- 1,560 needed a year, 26 to a wheel, evenly spaced.
- Each turns a water jet back on itself and so drives a turbine wheel at 750 rpm, counter-clockwise seen from the inlet side.
- Datum: the wheel's inlet plane and axis. Points below are (radius, depth under that plane), the control points of cubic curves.
- Inner seat, on a 17-4PH hub: 230, 0; 230, 52; 229, 68; 219, 120.
- Outer seat, on a 17-4PH ring: 410, 0; 385, 42; 382, 52; 476, 61.
- Both feet are fixed for life along their whole length, with no crack left to grow. The ring is there first; the hub comes last.
- Water meets the blade at 31 m/s, 40° to the inlet plane, aimed at radius 315.
- Load: 8.0 kN around the wheel and 2.75 kN along the axis, once a turn; about double at standstill. Runaway is 1,500 rpm.
- Silty river water; worn edges must be repairable.

A double-curved scoop at 1,560 a year pays for a wax die, so it is investment cast. The steel is 17-4PH, like both seats, because the feet are welded and worn edges are built up by welding.

In mid span the mid-surface starts at about 43° to the rim direction, near the water's 40°, and leaves at about 22° the other way, a turn of well over 100°. The wall is 2 mm at the inlet edge, which cuts the jet cleanly and can still be cast. It grows to about 17 in the belly, where the blade bends, and ends at 5.

Each foot has a double bevel, up to about 13 mm high, so weld can reach right through from both sides. Between the bevels is a root face 2 wide, standing 0.15 off its seat. In the belly it lies toward the back, which leaves most of the weld on the roomier hollow side. At the inlet end the feet flare to 8 mm to meet their welds.

The part in FreeCAD (millimetres):

```python
"""Blade."""

from math import comb, cos, exp, hypot, pi, radians, sin

import FreeCAD as App
import Part
from FreeCAD import Vector

INLET_Z = 152  # hub land, inlet edges and ring top lie in this plane
HUB_R = 230
RING_INNER_R = 410
RING_DEPTH = 61
CAMBER = [
    [(HUB_R, 12, 0), (HUB_R, 32, 52), (229, 32, 68), (219, 21, 120)],
    [(275, 25, 0), (315, 36, 44), (314, 35, 101), (293, 20, 142)],
    [(320, 24, 0), (339, 30, 35), (366, 33, 125), (424, 11, 127)],
    [(365, 21, 0), (343, 25, 32), (385, 26, 114), (473, 12, 135)],
    [(RING_INNER_R, 19, 0), (385, 24, 42), (382, 30, 52), (476, 9, RING_DEPTH)],
]
WALL = [2, 21, 21, 5]  # control values square to the blade, from inlet to outlet: a crescent 17 thick
BLEND, BLEND_SPAN = 6, 0.045  # toward the inlet both feet flare into their welds: added wall, share of the span
BEVEL = [2, 14, 18, 3]  # control values for the height of each foot's double bevel, which the weld fills
ROOT_FACE, ROOT_GAP = 2, 0.15  # turned, between the two bevels
ROOT_SHIFT = [0.33, 0.1]  # toward the back in the belly, where the welder has least room: share of the wall at hub and ring


def bezier(values, t):
    n = len(values) - 1
    return sum(comb(n, i) * t**i * (1 - t) ** (n - i) * value for i, value in enumerate(values))


def camber(span, flow):
    """A point of the mid-surface. span: 0 at the hub, 1 at the ring; flow: 0 at the inlet, 1 at the outlet."""
    r, angle, depth = (bezier([bezier([p[k] for p in row], flow) for row in CAMBER], span) for k in range(3))
    return Vector(r * cos(radians(angle)), r * sin(radians(angle)), INLET_Z - depth)


def ways(span, flow, step=1e-4):
    """Over the span (in mm a span), along the streamline, and round the wheel."""
    point = camber(span, flow)
    over = (camber(span + step, flow) - point) * (1 / step)
    along = (camber(span, flow + step) - point) * (1 / step)
    around = Vector(-point.y, point.x, 0)
    along.normalize()
    around.normalize()
    return over, along, around


def span_at(foot, flow, height):
    """The span that lies this high over the hub's wall (foot 0) or the ring's (foot 1)."""
    over, along, around = ways(foot, flow)
    normal = along.cross(around)
    normal.normalize()
    return foot + (1 - 2 * foot) * height / over.dot(normal)


def blade_cut(share, flow):
    """The middle of the wall and the way through it. share: 0 at the hub's bevel, 1 at the ring's."""
    span = bezier([span_at(foot, flow, bezier(BEVEL, flow)) for foot in (0, 1)], share)
    over, along, around = ways(span, flow)
    across = around - along * (flow * along.dot(around))  # level at the inlet edge, square at the outlet edge
    wall = bezier(WALL, flow) + BLEND * (1 - flow) ** 4 * (exp(-share / BLEND_SPAN) + exp((share - 1) / BLEND_SPAN))
    normal = over.cross(along)
    normal.normalize()
    return camber(span, flow), across * (wall / across.dot(normal))


def root_cut(foot, flow, gap=ROOT_GAP):
    """The same on a foot's root face."""
    middle, through = blade_cut(foot, flow)
    middle = middle + through * (ROOT_SHIFT[foot] * sin(pi * flow))
    end = camber(span_at(foot, flow, gap), flow)
    scale = hypot(end.x, end.y) / hypot(middle.x, middle.y)
    root = Vector(middle.x * scale, middle.y * scale, end.z)
    return root, through * (ROOT_FACE / through.cross(ways(foot, flow)[1]).Length)


def blade_section(cuts):
    """Back, outlet edge, hollow face and inlet edge on one streamline."""
    back, hollow = Part.BSplineCurve(), Part.BSplineCurve()
    for curve, side in ((back, 0.5), (hollow, -0.5)):
        curve.interpolate(Points=[middle + through * side for middle, through in cuts],
                          Parameters=[float(i) for i in range(len(cuts))])
    return [back, Part.LineSegment(back.EndPoint, hollow.EndPoint),
            hollow, Part.LineSegment(hollow.StartPoint, back.StartPoint)]


def blade_loft(gaps=(ROOT_GAP,), stations=28, points=24):
    """Through sections that crowd toward the feet, then straight on to a root section at each gap."""
    flows = [i / points for i in range(points + 1)]
    body = [blade_section([blade_cut(sin(pi / 2 * i / stations) ** 2, flow) for flow in flows]) for i in range(stations + 1)]
    wires = [Part.Wire([curve.toShape() for curve in section]) for section in body]
    faces = list(Part.makeLoft(wires, False, False, False, 8).Faces)
    for foot, section in enumerate((body[0], body[-1])):
        for gap in gaps:
            before, section = section, blade_section([root_cut(foot, flow, gap) for flow in flows])
            faces += [a.makeRuledSurface(b).toShape() for a, b in zip(before, section)]
        faces.append(section[0].makeRuledSurface(section[2]).toShape())
    skin = Part.makeCompound(faces)
    skin.sewShape(1e-4)
    solid = Part.Solid(skin.Shells[0])
    if not solid.isValid():
        solid.fix(1e-7, 1e-7, 1e-3)
    return solid


result = blade_loft()
Part.show(result)
```
